- Output half of an overload clutch in a toy's gear train. It must slip at about 24 mN m in both directions, many times, and re-engage by itself.
- Runs on a fixed 2.0 mm steel pin, in grease. Datum: the outer face of the driving wheel, measured along the pin.
- Driving wheel, of acetal: a 12.0 mm recess with its floor at 1.4 mm. In the floor are six radial grooves from 3.1 to 5.5 mm radius, 0.5 mm deep, 0.8 mm wide at the bottom, with flanks at 50°.
- A spring presses the wheel on this part with 3.3 N at rest; its rate is 1.65 N/mm.
- This part bears on a fixed boss at 5.5 mm.
- It drives gears of 32 teeth at 10.5 mm centres, or 48 teeth at 14.5 mm; module 0.5, 20°, their profiles shifted inward by 0.35 module. Their teeth lie between 2.75 and 5.25 mm.
- Three per toy, 450,000 a year.

The centre distances fix ten teeth of module 0.5. Ten plain involute teeth would be undercut, so I shift the profile outward by 0.35 module, which the wheels' inward shift makes room for. That leaves a 4.1 mm root over a 2.2 mm bore, or 0.95 mm of wall.

Six dogs on a flange fill the wheel's grooves: 0.5 mm high, with 50° flanks, from 3.4 to 5.2 mm radius. At a mean radius of 4.3 mm, 3.3 N on such a flank with friction near 0.16 gives 3.3 × 1.67 × 4.3 = 24 mN m. But that only starts the slip: the wheel must climb 0.5 mm, which raises the force to 4.13 N and the torque to 4.13 × 1.67 × 4.3 = 30 mN m, a quarter too much. This part can stay as drawn, but the spring must be made 0.5 mm shorter when free, at the same rate. It then presses with 2.5 N at rest and 3.3 N at the top of the dogs, where the clutch lets go at 24 mN m. The flanks are equal, so it slips alike both ways. Friction decides much of that figure, so it is to be tested in grease.

Acetal slides well on steel, and injection moulding makes teeth, flange and dogs in one shot. On itself, as here on the wheel, acetal wears and squeaks when dry, so the dogs must be greased as well as the pin. The flange is 11.4 mm across, free in the 12 mm recess. A flat on its rim, 0.5 mm deep, takes the gate, so no stub can rub on the wheel.

The model, in CadQuery:

```python
"""Clutch pinion."""

from math import acos, cos, degrees, pi, radians, sin, tan
import cadquery as cq

GATE_FLAT = 0.5
PLAY = 0.2  # on the diameter of a moulded bearing
MODULE = 0.5
SHIFT = 0.35
BACKLASH = 0.1
GEAR_W = 2.0
PINION_W = 3.5
PINION = 10
PIN_D = 2.0
CLUTCH_D, CLUTCH_FACE, CLUTCH_FLANGE = 11.4, 1.4, 0.9
DOGS, DOG_R, DOG_H, DOG_TOP, DOG_FLANK = 6, (3.4, 5.2), 0.5, 0.8, 50


def polar(reach, angle):
    return reach * cos(radians(angle)), reach * sin(radians(angle))


def gate_flat(radius):
    """What is cut off a round rim for its gate."""
    return (
        cq.Workplane("XY")
        .box(2 * radius, GATE_FLAT + 1, 11, centered=(True, False, False))
        .translate((0, radius - GATE_FLAT, -1))
    )


def gear(teeth, shift, z0, z1):
    """A spur gear with 20 degree involute teeth, one of them on +X. Pinions are shifted outward and their wheels inward."""
    pitch = MODULE * teeth / 2
    base = pitch * cos(radians(20))
    root = pitch - MODULE * (1.25 - shift)
    tip = pitch + MODULE * ((0.9 if teeth == PINION else 1) + shift)
    middle = max((root + tip) / 2, base + 0.1)
    thickness = MODULE * (pi / 2 + 2 * shift * tan(radians(20))) - BACKLASH / 2

    def involute(r):
        return tan(acos(base / r)) - acos(base / r)

    def half(r):
        return degrees(thickness / (2 * pitch) + involute(pitch) - involute(max(r, base)))

    def flank(k, way, r):
        return polar(r, 360 * k / teeth + way * half(r))

    outline = cq.Workplane("XY", origin=(0, 0, z0)).moveTo(*flank(0, -1, root))
    for k in range(teeth):
        outline = (
            outline.threePointArc(flank(k, -1, middle), flank(k, -1, tip))
            .lineTo(*flank(k, 1, tip))
            .threePointArc(flank(k, 1, middle), flank(k, 1, root))
        )
        if k < teeth - 1:
            outline = outline.lineTo(*flank(k + 1, -1, root))
    return outline.close().extrude(z1 - z0)


def dogs():
    """The ramped dogs of a clutch's pinion."""
    foot, top = DOG_TOP / 2 + DOG_H / tan(radians(DOG_FLANK)), CLUTCH_FACE - DOG_H
    section = [(-foot, CLUTCH_FACE), (-DOG_TOP / 2, top), (DOG_TOP / 2, top), (foot, CLUTCH_FACE)]
    dog = cq.Workplane("YZ", origin=(DOG_R[0], 0, 0)).polyline(section).close().extrude(DOG_R[1] - DOG_R[0])
    return [dog.rotate((0, 0, 0), (0, 0, 1), 360 * k / DOGS) for k in range(DOGS)]


pinion = (
    cq.Workplane("XY", origin=(0, 0, CLUTCH_FACE))
    .circle(CLUTCH_D / 2)
    .extrude(CLUTCH_FLANGE)
    .union(gear(PINION, SHIFT, CLUTCH_FACE + CLUTCH_FLANGE, GEAR_W + PINION_W))
)
for dog in dogs():
    pinion = pinion.union(dog)

bore = cq.Workplane("XY").circle((PIN_D + PLAY) / 2).extrude(GEAR_W + PINION_W)
result = pinion.cut(bore).cut(gate_flat(CLUTCH_D / 2))
```
